- Base of the carrying stand of a 10 L glass culture vessel. The stand rests on it, and it ties the lower ends of three uprights.
- Datum: vessel axis and the plane on which the uprights stand; x points to the rear.
- Side uprights, 3 mm 304 sheet: outer faces at y = ±133 mm, from x = -72 to 71 mm, then turned inward by 60° for 24 mm.
- Rear upright, same sheet: outer face at x = 144 mm, 90 mm wide.
- The glass hangs above. Its rounded 250 mm jacket comes down to 7 mm above the datum at the axis.
- The lid reaches 137 mm forward; support must reach at least as far.
- Load: 39 kg with 10 L of culture and about 6 L of water in the jacket, 383 N.
- The empty unit may weigh 26 kg at most, so mass counts.
- Steam at 121 °C, detergent, 70% ethanol; autoclave shelf 400 x 350 mm.
- 300 a year.

The uprights are 304 sheet, so the base is 304 too and can be TIG-welded to them. It is one flat piece, laser-cut from the same 3.04 mm stock, tumbled and passivated. It needs no bends.

- **Outline:** a 302 mm circle with three flats. The side flats lie at y = ±133 mm and the rear one at x = 144 mm, flush with the uprights' outer faces. At 143 and 91 mm long, they match the straight runs that stand on them.
- **Front:** the circle is left whole there and reaches x = -151 mm. The uprights end at -72 mm, so without this arc a push could far more easily tip the stand forward about their front edges.
- **Bore:** 206 mm. It leaves 30 mm of width at the side flats, where the uprights stand. A closed plate would add π/4 × 206² × 3.04 mm³ of steel, about 0.8 kg.

CAD program (CadQuery, mm):

```python
"""Foot ring. Its underside is at z = 0; the uprights stand on its top, at z = SHEET."""

import cadquery as cq

SHEET = 3.04
STAND_R, STAND_Y, STAND_X = 151, 133, 144  # radius of the outline, and its flats for the uprights
FOOT_BORE = 206

flats = (
    cq.Workplane("XY")
    .center(STAND_X - STAND_R, 0)
    .rect(2 * STAND_R, 2 * STAND_Y)
    .extrude(SHEET)
)

foot = (
    cq.Workplane("XY")
    .circle(STAND_R)
    .circle(FOOT_BORE / 2)
    .extrude(SHEET)
    .intersect(flats)
)

result = foot
```
